Wanted: the friction disc of a motor's holding brake, 10,000 a year. Springs press it with 552 N between a fixed steel plate and a moving one. It must hold at least 8 N m even if friction drops to 0.22.

It drives a 30 mm square hub with 3 mm corner radii and slides on it. Play may not exceed 1°. The fixed plate is a ring of 58 to 108 mm, the moving one of 42 to 108 mm. With the brake closed they stand 5 mm apart, and this distance sets the magnet's 0.2 mm air gap. Three 8 mm sleeves stand on a 96 mm circle round the disc. The brake runs dry and gets hot from the motor.

Both faces work, so torque is 552 × 2 × 0.22 × the mean radius. For 8 N m that radius must be at least 33 mm. The sleeves leave 44 mm, so I make the disc 86 mm across and put the lining between 30 and 43 mm. Its mean is about 37 mm and the disc holds 9 N m. Pressure on the lining is only 0.19 MPa.

The whole disc is a phenolic friction compound, pressed hot in a mould. With no steel carrier there is nothing to bond or rivet.

Inside the lining both faces are relieved by 0.5 mm, so only the lining touches. The faces are machined to 5 mm, because any error there goes straight into the air gap.

The square is broached to 30.1 mm. The 0.05 mm on each side, at the end of a flat 12 mm from its middle, allows about a quarter of a degree each way.

The model, in build123d:

```python
"""Brake disc."""

from build123d import *

LEAD_IN = 0.5
DISC_T = 5
PLATE_ID = 58
DISC_D, DISC_RELIEF, SQUARE, SQUARE_R, SQUARE_PLAY = 86, 0.5, 30, 3, 0.1  # half a degree of backlash


def half_section(*corners):
    """A profile to revolve about Z, from corners (radius, z) or (radius, z, fillet)."""
    with BuildSketch(Plane.XZ) as section:
        Polygon(*[corner[:2] for corner in corners], align=None)
        for r, z, radius in [corner for corner in corners if len(corner) == 3]:
            fillet(section.vertices().sort_by_distance((r, z))[0], radius)
    return section.sketch


stock = 0

web, half, front, rear = PLATE_ID / 2, DISC_T / 2, -stock, DISC_T + stock
lining, hole = web + 2 * (DISC_RELIEF + stock), SQUARE + SQUARE_PLAY - stock
with BuildPart() as disc:
    revolve(half_section((0, DISC_RELIEF), (web, DISC_RELIEF), (lining, front), (DISC_D / 2 - 0.1, front), (DISC_D / 2, half),
                         (DISC_D / 2 - 0.1, rear), (lining, rear), (web, DISC_T - DISC_RELIEF), (0, DISC_T - DISC_RELIEF)), Axis.Z)
    with BuildSketch():
        RectangleRounded(hole, hole, SQUARE_R - stock / 2)
    extrude(amount=DISC_T, mode=Mode.SUBTRACT)
    chamfer(disc.edges().filter_by(Plane.XY).filter_by(lambda edge: Vector(edge.position_at(0).X, edge.position_at(0).Y).length < SQUARE * 0.75),
            LEAD_IN + stock / 2)

result = disc.part
```
